The right-hand end of a robot's box holds a gear motor inside and a wheel bearing housing outside, on one axis.

- Space: 100 mm long, 93.5 mm high. Inside, neighbouring sheet begins 11 mm from the outer face.
- Common axis: 24 mm forward of the wall's middle and 15.25 mm below it.
- Motor: 36 mm across, 22 mm boss 2.5 mm high, four M3 threads on a 28 mm circle. Its face sits 5 mm inside the outer face.
- Housing: spigot 36 mm across and 0.8 mm long, four M3 screws on a 42 mm circle.
- Lid, floor and two side walls are screwed to the four edges with M2.5, at 12 and 36 mm to both sides of each edge's middle, 4 mm from the outer face.
- Loads: 95 N on the wheel, 42.5 mm outside; 4 N m of motor torque.
- Fifteen a year; keep it light.

Screws into all four edges call for a thick plate, and low mass calls for a thin one. I mill the wall from 8 mm 6061-T6 and pocket it from inside down to a 1.5 mm skin.

The pocket leaves a 3 mm rim, too thin for threads 5.3 mm deep. So the rim thickens to 7.5 mm at the two middle holes of each edge, and corner gussets carry the outer ones.

Round the axis a pad 5 mm thick seats the motor. The boss fits a 22 mm bore, and a recess of 36 x 1 mm on the outer face takes the housing's spigot, so motor and axle share one centre. The motor's screws are countersunk in that recess, where the housing covers them.

The wheel's 95 N at 42.5 mm makes 4 N m. The housing's screws stand 29.7 mm apart, so each sees about 68 N, with 5 mm of thread in the pad.

CAD program (FreeCAD, mm):

```python
"""End wall right. z = 0 is the outer face, and z points into the box; x points forward and, once the wall is mirrored, y points down."""

from math import cos, radians, sin

import FreeCAD as App
import Part
from FreeCAD import Vector

WHEEL_R = 80
AXLE_X = 24  # ahead of the box's middle
CLEAR = {2.5: 2.9, 3: 3.4, 4: 4.5}
SMALL_EDGE = 0.3
HEADS = {("cap", 2.5): (4.5, 2.5, 2), ("cap", 3): (5.5, 3, 2.5), ("cap", 4): (7, 4, 3), ("button", 3): (5.7, 1.65, 2), ("button", 4): (7.6, 2.2, 2.5), ("button", 5): (9.5, 2.75, 3),
         ("flanged", 3): (6.9, 1.65, 2), ("countersunk", 3): (6.72, 1.86, 2), ("pan", 2.9): (5.5, 2.4, 2), ("pan", 4.8): (9.1, 4, 3)}  # across, high, key
BOX_X = 104
BOX_H = 96
BOX_Z = 47
LID_T, FLOOR_T, WALL_T, END_T = 1, 1.5, 2, 8
WALL_H, END_W = BOX_H - LID_T - FLOOR_T, BOX_X - 2 * WALL_T
FLOOR_TOP = BOX_Z + FLOOR_T
BOX_MID = FLOOR_TOP + WALL_H / 2
EDGE_HOLES = (-36, -12, 12, 36)  # along each edge of an end wall
BOX_SCREW = 2.5
EDGE_DEPTH = 5.3
END_SKIN, END_RIM, END_BOSS, END_BOSS_W, END_GUSSET, END_FILLET = 1.5, 3, 7.5, 5, 17, 3.5  # pocket of the end wall
PAD_T, PAD_D = 5, 42  # seat of the motor
AXLE_AT = (AXLE_X, WHEEL_R - BOX_MID)  # on the end wall
MOTOR_BOSS_D = 22
MOTOR_PCD = 28
RECESS_D = 36
RECESS_DEPTH = 1
HOUSING_PCD = 42


def polar(r, angle):
    return r * cos(radians(angle)), r * sin(radians(angle))


def circle_of(d, count=4, start=45):
    return [polar(d / 2, start + 360 * k / count) for k in range(count)]


def bore_edges(part, d):
    return [e for e in part.Edges if isinstance(e.Curve, Part.Circle) and abs(e.Curve.Radius - d / 2) < 1e-4]


def posts(middle, holes):
    return [(middle[0] + x, middle[1] + y) for x, y in holes]


def edge_places():
    """The tapped holes round an end wall: their mouths, and the direction out of the edge."""
    return [(Vector(h, s * WALL_H / 2, END_T / 2), Vector(0, s, 0)) for s in (-1, 1) for h in EDGE_HOLES] + [(Vector(s * END_W / 2, h, END_T / 2), Vector(s, 0, 0)) for s in (-1, 1) for h in EDGE_HOLES]


def end_wall_pocket(bottom, top, with_pad=False):
    """The pocket leaves a rim, with a boss at the two middle tapped holes of each edge and a gusset at each corner; its lower level also leaves the motor's pad."""
    rise, points = END_BOSS - END_RIM, []
    for k in range(4):
        depth, reach = (WALL_H / 2 - END_RIM, END_W / 2 - END_RIM)[:: (-1) ** k]
        edge = [(END_GUSSET - reach, 0)]
        for hole in EDGE_HOLES[1:-1]:
            edge += [(hole - END_BOSS_W / 2 - rise, 0), (hole - END_BOSS_W / 2, rise), (hole + END_BOSS_W / 2, rise), (hole + END_BOSS_W / 2 + rise, 0)]
        edge.append((reach - END_GUSSET, 0))
        turn = App.Rotation(Vector(0, 0, 1), 90 * k)
        points += [turn.multVec(Vector(along, inward - depth, 0)) for along, inward in edge]
    if with_pad:
        x, y = AXLE_AT[0] - PAD_D / 2, AXLE_AT[1] + PAD_D / 2
        hidden = [k for k, p in enumerate(points) if p.x > x and p.y < EDGE_HOLES[2]]
        points[hidden[0] : hidden[-1] + 1] = [Vector(x, END_RIM - WALL_H / 2, 0), Vector(x, y, 0), Vector(END_W / 2 - END_BOSS, y, 0)]
    height = top - bottom
    pocket = Part.Face(Part.makePolygon(points + points[:1])).extrude(Vector(0, 0, height))
    upright = [e for e in pocket.Edges if e.BoundBox.ZLength > height / 2]
    return pocket.makeFillet(END_FILLET, upright).translated(Vector(0, 0, bottom))


def make_end_wall_left():
    wall = Part.makeBox(END_W, WALL_H, END_T, Vector(-END_W / 2, -WALL_H / 2, 0))
    wall = wall.cut(end_wall_pocket(PAD_T, END_T))
    wall = wall.cut(end_wall_pocket(END_SKIN, PAD_T, with_pad=True)).removeSplitter()

    axle = Vector(*AXLE_AT, 0)
    wall = wall.cut(Part.makeCylinder(MOTOR_BOSS_D / 2, END_T, axle))  # H7 for the gearbox's boss
    wall = wall.cut(Part.makeCylinder(RECESS_D / 2, RECESS_DEPTH, axle))  # for the housing's spigot
    for at in posts(AXLE_AT, circle_of(HOUSING_PCD)):
        wall = wall.cut(Part.makeCylinder(1.5, END_T, Vector(*at, 0)))  # M3
    wall = wall.makeChamfer(SMALL_EDGE, [max(bore_edges(wall, MOTOR_BOSS_D), key=lambda e: e.CenterOfMass.z)])

    head_r = HEADS["countersunk", 3][0] / 2
    for at in posts(AXLE_AT, circle_of(MOTOR_PCD)):
        wall = wall.cut(Part.makeCylinder(CLEAR[3] / 2, END_T, Vector(*at, 0)))
        wall = wall.cut(Part.makeCone(head_r, 0, head_r, Vector(*at, RECESS_DEPTH)))
    for mouth, out in edge_places():
        wall = wall.cut(Part.makeCylinder(BOX_SCREW / 2, EDGE_DEPTH, mouth, -out))
    return wall.removeSplitter()


left = make_end_wall_left()
result = left.mirror(Vector(0, 0, 0), Vector(0, 1, 0))
Part.show(result)
```
